Please design the body that carries a honing guide's roller and supports its blade carrier. 6,000 a year; wet, gritty use.

Datum: shaft axis at mid-width; x towards the cutting edge, z up.

- Shaft: 3.96 mm diameter at the knob side (y negative), 4.96 mm at the other. Supports start at y = ±31.
- Roller: sweeps a 9.8 mm radius over y = ±29.
- Knob: end face 9.2 mm across, at y = −34.4, with round notches 4 mm wide and 2.1 mm deep. It must lock against turning until pulled 2.8 mm.
- Carrier: rests on a plane falling 35° towards +x, held by an M6 screw square to it through x = −6.6, z = 42.3. Its grooves lie 5.25 mm up and down the slope from the screw: 46.5 mm long, 8.3 mm wide, 2.3 mm deep, flanks at 32°. Round the screw it has a channel 10.6 mm wide and 5.5 mm deep.
- Blade: 73 mm wide, passes between z = 9.9 and 29.1.

Loads: 80 N down; 100 N sideways on the knob at y = −57.

The blade has to pass between the carrier and the roller, so the frame is a ring with a 75 mm wide window. I die-cast it in A380 aluminium along the blade's way: the window then comes open in the die, with 1.5° of draft.

Two ridges, 2 mm high, sit in the carrier's grooves. Their 32° flanks on a 35° slope still fall 3° along the pull, so they leave the die. Between them a 10.4 mm boss, 3.5 mm high, lengthens the M6 thread to 9 mm.

The lugs are 3.2 mm thick and reamed in line, 4 mm and 5 mm. The knock puts 100 × (57 + 32.6)/65.2 = 137 N on the near lug, about 11 MPa of bearing pressure. A 3.7 mm wide tooth on that lug's outer face enters the knob's notch by 2.1 mm, so the 2.8 mm pull frees it.

Powder coat resists the water; the bores are masked.

The part in FreeCAD (millimetres):

```python
"""Roller frame. The ring that carries the roller. As cast its lugs and boss have no holes. The shaft's axis lies at x = -31.4, z = -17.1."""

import math
import FreeCAD as App
import Part
from FreeCAD import Vector

SLOPE, RANGE_PITCH = 35, 10.5  # the pad's fall in degrees, and the pitch of its ridges
SIN, COS, TAN = (f(math.radians(SLOPE)) for f in (math.sin, math.cos, math.tan))
PAD_X, PAD_Z = -38, 25.2
PAD = App.Placement(Vector(PAD_X, 0, PAD_Z), App.Rotation(Vector(0, 1, 0), SLOPE))  # x runs down the slope from the locking screw
PAD_NORMAL = Vector(SIN, 0, COS)
PARTING_X, FRAME_HALF, FRAME_FOOT, SHOULDER_R, FOOT_R, FRAME_EDGE = -48, 43.7, -23.7, 14.5, 13, 1.5
FRAME_BACK, FRAME_WAIST, FRAME_AHEAD, PAD_FRONT = -54.7, -39.3, -24, 11
PAD_HALF, PAD_STEP = 30, 0.4
WINDOW_HALF, WINDOW_FLOOR, WINDOW_FRONT, WINDOW_REAR, PAD_WALL = 37.5, -8.3, -29, -58, 5.5
SILL_FRONT, SILL_WALL = -43, 4  # the bar behind the roller
SHAFT_X, SHAFT_Z = -31.4, -17.1
LUG_IN, LUG_OUT, LUG_R = 31, 34.2, 5.6
TOOTH_W = 3.7
RIDGE_L, RIDGE_W, RIDGE_H, RIDGE_ANGLE = 46, 8.2, 2, 32  # flanks flat enough to leave the die
BOSS_D, BOSS_H = 10.4, 3.5
SHAFT_D = 5
JOURNAL_D = 4
KNOB_GAP = 0.2
NOTCH_DEEP = 2.1
BOSS_RAMP = BOSS_H / math.tan(math.radians(RIDGE_ANGLE - 2))


def tan(degrees):
    return math.tan(math.radians(degrees))


def on_pad(along, up):
    """The (x, z) of a point given down the pad's slope and above it."""
    return PAD_X + along * COS + up * SIN, PAD_Z - along * SIN + up * COS


def pad_z(x, up=0):
    return PAD_Z - (x - PAD_X) * TAN + up / COS


def loft(wires):
    return Part.makeLoft(wires, True, True)


def slot(start, end, wide, normal):
    """The outline of a slot between the centres of its two round ends."""
    along = (end - start).normalize() * (wide / 2)
    side = normal.cross(along)
    return Part.Wire([
        Part.makeLine(start + side, end + side),
        Part.Arc(end + side, end + along, end - side).toShape(),
        Part.makeLine(end - side, start - side),
        Part.Arc(start - side, start - along, start + side).toShape(),
    ])


def slot_loft(rows):
    """A solid that rises from the pad through slots: height, rear and front centre, width."""
    return loft([
        slot(PAD.multVec(Vector(rear, 0, up)), PAD.multVec(Vector(front, 0, up)), wide, PAD_NORMAL)
        for up, rear, front, wide in rows
    ])


def ridge(k):
    """The k-th ridge down the pad."""
    wires = []
    along, half = (k - 0.5) * RANGE_PITCH, (RIDGE_L - RIDGE_W) / 2
    for up in (-0.1, RIDGE_H):
        wide = RIDGE_W - 2 * up / tan(RIDGE_ANGLE)
        wires.append(
            slot(PAD.multVec(Vector(along, -half, up)), PAD.multVec(Vector(along, half, up)), wide, PAD_NORMAL)
        )
    return loft(wires)


def ring_section(x, half, low, high, low_r, high_r):
    corners = []
    for y, z, r, start in (
        (half - low_r, low + low_r, low_r, -90),
        (half - high_r, high - high_r, high_r, 0),
        (-half + high_r, high - high_r, high_r, 90),
        (-half + low_r, low + low_r, low_r, 180),
    ):
        angles = [math.radians(start + a) for a in (0, 45, 90)]
        corners.append([Vector(x, y + r * math.cos(a), z + r * math.sin(a)) for a in angles])
    edges = []
    for i, corner in enumerate(corners):
        edges.append(Part.makeLine(corners[i - 1][2], corner[0]))
        edges.append(Part.Arc(*corner).toShape())
    return Part.Wire(edges)


def ring_loft(rows):
    """A solid along x through rounded sections: x, half width, bottom, top, lower and upper corner radius."""
    return loft([ring_section(*row) for row in rows])


def frame_side():
    """The ring's outline seen along the roller: a bowed back and a front that falls away behind the roller."""
    foot, back, top = (Vector(x, 50, z) for x, z in ((PARTING_X - 1.8, -26), (FRAME_BACK, 2), (PARTING_X, 36)))
    front = [
        Vector(x, 50, z)
        for x, z in (
            on_pad(PAD_FRONT, 6), on_pad(PAD_FRONT, -10), (FRAME_WAIST, -1), (SILL_FRONT + 0.3, -14), (SILL_FRONT - 1, -26)
        )
    ]
    curve = Part.BSplineCurve()
    curve.interpolate(front)
    outline = Part.Wire([
        Part.Arc(foot, back, top).toShape(),
        Part.makeLine(top, front[0]),
        curve.toShape(),
        Part.makeLine(front[-1], foot),
    ])
    return Part.Face(outline).extrude(Vector(0, -100, 0))


def frame_window():
    """The blade's way through the frame, which also hollows the pad from behind."""
    roof = pad_z(PARTING_X, -PAD_WALL)
    rows = (WINDOW_FRONT, pad_z(WINDOW_FRONT, -PAD_WALL), 6.5), (PARTING_X, roof, 9.5), (WINDOW_REAR, roof + 0.4, 9.5)
    return ring_loft([(x, WINDOW_HALF + (WINDOW_FRONT - x) * tan(1.5), WINDOW_FLOOR - (WINDOW_FRONT - x) * tan(1.5), high, 3, r) for x, high, r in rows])


def lug():
    """The far lug, which sweeps into the ring on both sides."""
    root, foot = SILL_FRONT - 2, SILL_FRONT - SHAFT_X - 0.5
    nose = [
        Vector(SHAFT_X + LUG_R * math.cos(math.radians(a)), 0, SHAFT_Z + LUG_R * math.sin(math.radians(a)))
        for a in (-88, -3.5, 81)
    ]
    outline = Part.Wire([
        Part.Arc(*nose).toShape(),
        Part.makeLine(nose[2], Vector(root, 0, WINDOW_FLOOR - 1)),
        Part.makeLine(Vector(root, 0, WINDOW_FLOOR - 1), Vector(root, 0, FRAME_FOOT + 0.4)),
        Part.makeLine(Vector(root, 0, FRAME_FOOT + 0.4), nose[0]),
    ])
    ear = Part.Face(outline).extrude(Vector(0, FRAME_HALF, 0))
    outer, inner = ([(x, y + side * x * tan(1)) for x in (foot, 9)] for y, side in ((LUG_OUT, -1), (LUG_IN, 1)))
    plan = [*inner, *outer[::-1], (foot, LUG_OUT + 8), (foot - 5, LUG_OUT + 8), (foot - 5, LUG_IN - 4), (foot, LUG_IN - 4), inner[0]]
    blade = Part.Face(Part.makePolygon([Vector(x, y, -15) for x, y in plan])).extrude(Vector(0, 0, 30))
    for (x, y), radius in ((outer[0], 7), (inner[0], 3)):
        corner = min(blade.Edges, key=lambda e: (e.CenterOfMass - Vector(x, y, 0)).Length)
        blade = blade.makeFillet(radius, [corner])
    blade.Placement = App.Placement(Vector(SHAFT_X, 0, SHAFT_Z), App.Rotation(Vector(0, 1, 0), 7))
    within = ring_loft([(x, FRAME_HALF - less, FRAME_FOOT + less - 0.5, 0, FOOT_R - 1, 1) for x, less in ((root - 1, 0.7), (FRAME_AHEAD, 1.2))])
    return ear.common(blade).common(within)


cast = False

top, lean = pad_z(PARTING_X), (FRAME_AHEAD - PARTING_X) * tan(1.5)
frame = (
    ring_loft([(FRAME_BACK - 1, FRAME_HALF - 2, FRAME_FOOT + 2, top - 3, FOOT_R - 2, SHOULDER_R - 2),
               (PARTING_X, FRAME_HALF, FRAME_FOOT, top, FOOT_R, SHOULDER_R),
               (FRAME_AHEAD, FRAME_HALF - lean, FRAME_FOOT + lean, pad_z(FRAME_AHEAD), FOOT_R, SHOULDER_R)])
    .common(frame_side())
    .cut(frame_window())
    .removeSplitter()
)
# round the rims of the two faces that the window opens
frame = frame.makeFillet(FRAME_EDGE, [e for f in frame.Faces if len(f.Wires) > 1 for e in f.Edges])

# the shoulder's arc leaves the pad along the tangent
start, end = Vector(0, PAD_HALF, -PAD_STEP), Vector(0, PAD_HALF + 8, -2.2)
tangent, chord = Vector(0, 1, -0.05).normalize(), (end - start).normalize()
middle = start + (tangent + chord) * ((end - start).Length / 2 / (1 + tangent.dot(chord)))
start, middle, end, end_top, start_top = (
    PAD.multVec(p + Vector(-20, 0, 0))
    for p in (start, middle, end, Vector(0, PAD_HALF + 8, 1), Vector(0, PAD_HALF - 0.5, 1))
)
shoulder_cut = Part.Face(Part.Wire([
    Part.Arc(start, middle, end).toShape(),
    Part.makeLine(end, end_top),
    Part.makeLine(end_top, start_top),
    Part.makeLine(start_top, start),
])).extrude(Vector(COS, 0, -SIN) * 40)
frame = frame.cut(shoulder_cut).cut(shoulder_cut.mirror(Vector(0, 0, 0), Vector(0, 1, 0)))  # the pad stands a little above the shoulders

hollow = ring_loft([(x, WINDOW_HALF - 1.5 + wider, FRAME_FOOT + SILL_WALL + 0.5 - wider, 5, FOOT_R - 5, 2) for x, wider in ((SILL_FRONT - SILL_WALL, 0), (WINDOW_REAR, 0.6))])
frame = frame.cut(hollow.makeFillet(0.8, max(hollow.Faces, key=lambda f: f.CenterOfMass.x).Edges))

ear = lug()
frame = frame.fuse(ear).fuse(ear.mirror(Vector(0, 0, 0), Vector(0, 1, 0)))

tooth_at = Vector(SHAFT_X - 3, -LUG_OUT + 0.03, SHAFT_Z)
tooth_normal = Vector(-1, -tan(1), 0).normalize()
tooth_reach = Vector(-tan(1), 1, 0).normalize() * (KNOB_GAP + NOTCH_DEEP - TOOTH_W / 2)
tooth = Part.Face(slot(tooth_at - tooth_reach, tooth_at + tooth_reach, TOOTH_W, tooth_normal)).extrude(tooth_normal * 10)
boss = slot_loft([(-0.1, -BOSS_RAMP, 0, BOSS_D), (BOSS_H, -0.1, 0, BOSS_D - 0.4)])
frame = frame.fuse(tooth).fuse(ridge(0)).fuse(ridge(1)).fuse(boss)

if not cast:
    frame = frame.cut(Part.makeCylinder(3, 2 * PAD_WALL + 1, PAD.multVec(Vector(0, 0, -PAD_WALL - 0.5)), PAD_NORMAL))
    for side, d in ((-1, JOURNAL_D), (1, SHAFT_D)):
        frame = frame.cut(
            Part.makeCylinder(d / 2, 20, Vector(SHAFT_X, side * LUG_IN + 10, SHAFT_Z), Vector(0, -1, 0))
        )

result = frame.removeSplitter()
Part.show(result)
```
